A 140 mm hinge pin sits in a steel fork on a fast rotor. Your part closes the fork's outer side, keeps the pin from creeping round and stops it from leaving. Datum: the pin's axis, with x along the arm towards its tip and y up. The fork has a flat 203 mm high that runs from x = -240 to +120. It has four M8 threads, 16 mm deep, at x = ±75 and y = ±62. The pin's end comes level with the flat. It has three M10 threads, 18 mm deep, on a 110 mm circle, the first at x = -55, and an M20 puller thread in the middle. At full speed the pin pushes outward with 10 kN. Friction in the fork takes the bearing's drag, so only slow creep is left to stop. The plate is seen and touched, in a damp and dusty room. Six a year.

The 10 kN push decides the thickness. Each of the four M8 screws takes 2.5 kN, about 30 mm outside the pin's edge. On a strip 60 mm wide and 12 mm thick that bends the plate to about 52 MPa, which 304 stainless carries easily. It also needs no paint that screws and hands would wear off. The plate is 190 x 165 mm with 6 mm corners, so it stays inside the flat and keeps 20 mm from each M8 centre to the edge. Three 11.5 mm holes let M10 screws draw the pin's end against the plate. Pin, plate and fork are then one, and the pin can neither turn nor travel. The middle stays closed and covers the puller thread. Outline and all seven holes are laser cut in one go, then the plate is tumbled to take the edges off.

The model, in OpenSCAD:

```openscad
// Pin lock plate.

$fn = 96;

eps = 0.01;

pin_cover = [190, 165, 12];
pin_cover_corner_r = 6;
pin_cover_screws = [for (sx = [-1, 1], sy = [-1, 1]) [sx * 75, sy * 62]];
pin_cover_screw_d = 9.5;
pin_lock_d = 110;  // three screws on this circle hold the pin to the outer cover
pin_lock_screw_d = 11.5;

module pin_cover() {
    linear_extrude(pin_cover.z)
        difference() {
            offset(r = pin_cover_corner_r)
                square([pin_cover.x - 2 * pin_cover_corner_r,
                        pin_cover.y - 2 * pin_cover_corner_r], center = true);
            for (at = pin_cover_screws)
                translate(at)
                    circle(d = pin_cover_screw_d);
        }
}

module pin_lock_plate() {
    difference() {
        pin_cover();
        for (k = [0:2])
            rotate([0, 0, 180 + 120 * k])
                translate([pin_lock_d / 2, 0, -eps])
                    cylinder(d = pin_lock_screw_d, h = pin_cover.z + 2 * eps);
    }
}

pin_lock_plate();
```
